Under a washing drone hang a long spray lance and the anchor for its hose and power cable. One part joins both to the airframe.

Datum: x = 0 in the lance's upright plane, y = 0 at the aircraft's middle and positive rearward, z = 0 at the underside of the bearers.

- Two cross bearers, 16 mm wide, at y = 25 and 218, each with M5 threads at x = -12 and -28.
- Lance axis: 89 mm below the datum at y = 0, rising 1.9° rearward.
- Two lance clamps, 38 mm round and 56 mm long, centred 45 and 200 mm along the lance. Their flat ears face +x at x = 7.5, with M5 screws ±16 mm from each centre and 25.5 mm above the axis.
- Anchor: M8 eye bolt along x at y = 270, z = -30; 300 N downward at x = 29.5.
- Lance: 70 N m of pitching moment.
- Wet; 100 a year.

Both loads come in beside the lance's plane and leave upward, so an angle does the job: one upright web against the clamp ears and one flange under the bearers. It is cut from 4 mm 5052 sheet with a single bend.

The lance's moment becomes 70 / 0.155 = 450 N up and down at the two clamps, in the plane of the web, where the sheet is stiff. The anchor is the harder case. Its 300 N acts 41.5 mm from the nearer row of bearer screws, which makes 12.5 N m. The rear screw of that row may have to take it all. Spread at 45° between its head and the web, and less its hole, that leaves 8.5 + 2 x 21.5 - 5.5 = 46 mm of flange at about 100 MPa; 5052-H32 yields at about 160 MPa, so it holds.

The web's lower edge follows the lance's slope, 19.3 mm above its axis and clear of the clamps' round. Behind the clamps it runs on to y = 286 and carries the 9 mm anchor hole. A 75 x 26 mm window between the clamps saves weight. Tumbling breaks the edges before anodising.

The part in build123d (millimetres):

```python
"""Lance keel. Hangs the lance under the two bearers; its tail carries the anchor for hose and power cable. Here z is counted from the ground: the underside of the bearers lies at z = 517."""

import math
from collections import namedtuple
from build123d import *

def sin(degrees):
    return math.sin(math.radians(degrees))


def tan(degrees):
    return math.tan(math.radians(degrees))


DOWN = (0, 0, -1)
RIGHT = (1, 0, 0)
SIDES = (-1, 1)
CLEARANCE = {3: 3.4, 4: 4.5, 5: 5.5, 6: 6.6, 8: 9}
DRILL_POINT = 118
BAY_Z = 533
LANCE_Z = 428
LANCE_DROOP = 1.9
KEEL_CLAMPS = (45, 200)
KEEL_T = 4
KEEL_SCREW_X = (-12, -28)
ANCHOR_AT = (270, 487)
BEARER_Y = (25, 218)
BEARER_H = 16
COLLAR_L = 56
COLLAR_D = 38
COLLAR_EAR_T = 7
COLLAR_GAP = 1
COLLAR_SCREW = 25.5
COLLAR_SCREW_PITCH = 32
Bore = namedtuple("Bore", "at along d depth blind tap pitch ream flat", defaults=(False, 0, 0, False, False))
Fold = namedtuple("Fold", "plane path t")


def clear(at, along, m, depth):
    return Bore(at, along, CLEARANCE[m], depth)


def drilled_depth(hole):
    """How deep the drill's full diameter goes: past the thread in a blind hole."""
    return hole.depth + (3 * hole.pitch if hole.blind else 0)


def drill(holes):
    """Cuts the holes into the part that is being built."""
    for hole in holes:
        mouth, depth = Plane(hole.at, z_dir=hole.along), drilled_depth(hole)
        tools = [Solid.make_cylinder((hole.tap or hole.d) / 2, hole.depth, mouth)]
        if hole.blind and hole.tap:
            tools.append(Solid.make_cylinder(hole.d / 2, depth - hole.depth, mouth.offset(hole.depth)))
        if hole.blind and not hole.flat:
            tools.append(Solid.make_cone(hole.d / 2, 0, hole.d / 2 / tan(DRILL_POINT / 2), mouth.offset(depth)))
        add(tools, mode=Mode.SUBTRACT)


def rounded_path(points, radii, closed):
    """Straights through the points, with an arc of the given radius at each corner."""
    points, corners = [Vector(p) for p in points], []
    for k, (here, r) in enumerate(zip(points, radii)):
        if not r or not closed and k in (0, len(points) - 1):
            corners.append((here, None, here))
            continue
        a, b = (points[k - 1] - here).normalized(), (points[(k + 1) % len(points)] - here).normalized()
        half = a.get_angle(b) / 2
        corners.append((here + a * (r / tan(half)), here + (a + b).normalized() * (r / sin(half) - r), here + b * (r / tan(half))))
    edges = []
    for k, (start, middle, end) in enumerate(corners):
        if middle is not None:
            edges.append(Edge.make_three_point_arc(start, middle, end))
        following = corners[(k + 1) % len(corners)][0]
        if (closed or k < len(corners) - 1) and (following - end).length > 1e-6:
            edges.append(Edge.make_line(end, following))
    return Wire(edges)


def outline(points, plane=Plane.XY, r=0):
    """A face through corners (x, y) or (x, y, radius), looking along the plane's normal."""
    face = Face(rounded_path([p[:2] for p in points], [p[2] if len(p) > 2 else r for p in points], True))
    return plane * (face if face.normal_at().Z > 0 else -face)


def oblong(x0, x1, y0, y1, plane=Plane.XY, r=0):
    return outline([(x0, y0), (x1, y0), (x1, y1), (x0, y1)], plane, r)


def beside(path, distance, closed=False):
    """The corners of a line that runs at a distance to the left of the path."""
    points, out = [Vector(p[:2]) for p in path], []
    for k, here in enumerate(points):
        ways = [b - a for a, b, there in ((points[k - 1], here, closed or k), (here, points[(k + 1) % len(points)], closed or k < len(points) - 1)) if there]
        a, b = (Vector(-w.Y, w.X).normalized() for w in (ways[0], ways[-1]))
        out.append(tuple(here + (a + b) * (distance / (1 + a.dot(b))))[:2])
    return out


def turns_left(path, k):
    a, b, c = (Vector(p) for p in path[k - 1:k + 2])
    return (b - a).cross(c - b).Z > 0


def bent_section(fold):
    """The section of a sheet along its middle line; each bend has one thickness as its inside radius."""
    faces = [[(*p, 0 if k in (0, len(fold.path) - 1) else fold.t * (1 if turns_left(fold.path, k) == (side > 0) else 2))
              for k, p in enumerate(beside(fold.path, side * fold.t / 2))] for side in SIDES]
    return outline(faces[0] + faces[1][::-1], fold.plane)


LANCE = Pos(0, 0, LANCE_Z) * Rot(X=LANCE_DROOP)
KEEL_FACE = COLLAR_GAP / 2 + COLLAR_EAR_T
KEEL_TOP = BAY_Z - BEARER_H
KEEL_SCREWS = [(x, y) for x in KEEL_SCREW_X for y in BEARER_Y]
KEEL = Fold(Plane.XZ, [(KEEL_FACE + KEEL_T / 2, 440), (KEEL_FACE + KEEL_T / 2, KEEL_TOP - KEEL_T / 2), (KEEL_SCREW_X[1] - 8, KEEL_TOP - KEEL_T / 2)], KEEL_T)

front, rear, tail = KEEL_CLAMPS[0] - COLLAR_L / 2 - 4, KEEL_CLAMPS[1] + COLLAR_L / 2 + 4, ANCHOR_AT[0] + 16
edge = [tuple((LANCE * Pos(0, y, COLLAR_D / 2 + 0.3)).position)[1:] for y in (front, rear)]
with BuildPart() as keel:
    extrude(bent_section(KEEL), tail + 5, both=True)
    extrude(outline([(*edge[0], 4), (*edge[1], 4), (tail, ANCHOR_AT[1] - 16, 8), (tail, BAY_Z), (edge[0][0], BAY_Z)], Plane.YZ), 40, both=True, mode=Mode.INTERSECT)
    extrude(oblong(90, 165, 466, 492, Plane.YZ, 12), 40, both=True, mode=Mode.SUBTRACT)
    drill([*(clear((x, y, KEEL_TOP), DOWN, 5, KEEL_T) for x, y in KEEL_SCREWS), clear((KEEL_FACE, *ANCHOR_AT), RIGHT, 8, KEEL_T)])
    drill(clear(tuple((LANCE * Pos(KEEL_FACE, y + s * COLLAR_SCREW_PITCH / 2, COLLAR_SCREW)).position), RIGHT, 5, KEEL_T) for y in KEEL_CLAMPS for s in SIDES)

result = keel.part
```
